An atomizer's steel cap gets hot and must not touch the battery unit below it. This piece goes between them and takes the push when the cap is pressed on by hand.

Heights are from the battery unit's top face, z = 0:
- The deck has a flange 22.4 mm across from z 0 to 0.6, then a shoulder 21 mm across up to z 1.5.
- Above that the deck's wall is 20.8 mm across up to z 10.2. The piece can only come on from that end.
- The cap's foot, 21 mm inside and 24 mm outside, stands and turns at z 1.7.
- The outside is flush with the 24 mm battery unit, and nothing goes below z 0.
- It must stay put when the cap is pulled off, without glue.
- It meets sweet glycerine liquid and washing.
- 10,000 a year.

Heat, liquid and a lasting grip point to PPSU, which keeps its shape to about 200 °C. The ring is turned, bored and parted from tube in one chucking, so that recess and bore run true.

The bore is 20.9 mm: 0.1 mm wider than the wall it has to pass, and 0.1 mm tighter than the 21 mm shoulder it ends on. That stretches the ring by 0.1 / 21, about 0.5%, which PPSU bears easily.

A recess 22.5 mm across and 0.6 mm deep drops over the flange. The ring's inner step then rests on the flange and passes the cap's push straight to steel, while its underside lies level with z 0. It is 24 mm across and 1.7 mm high, with edges broken by 0.2 mm.

The model, in CadQuery:

```python
"""Base ring."""

import cadquery as cq

OUTER_D = 24
EDGE = 0.2                            # broken edges
FLANGE_D, FLANGE_H = 22.4, 0.6               # under the base ring, it takes the cap's push
SEAT_D, RING_GRIP = 21, 0.1                  # press seat of the base ring, which goes on over the wall
RING_H = 1.7
PLAY = 0.1

bore, recess = (SEAT_D - RING_GRIP) / 2, (FLANGE_D + PLAY) / 2

ring = (
    cq.Workplane("XZ")
    .polyline([
        (recess, 0),
        (OUTER_D / 2 - EDGE, 0), (OUTER_D / 2, EDGE),
        (OUTER_D / 2, RING_H - EDGE), (OUTER_D / 2 - EDGE, RING_H),
        (bore, RING_H),
        (bore, FLANGE_H + EDGE), (bore + EDGE, FLANGE_H),
        (recess, FLANGE_H),
    ])
    .close()
    .revolve(360, (0, 0, 0), (0, 1, 0))
)

result = ring
```
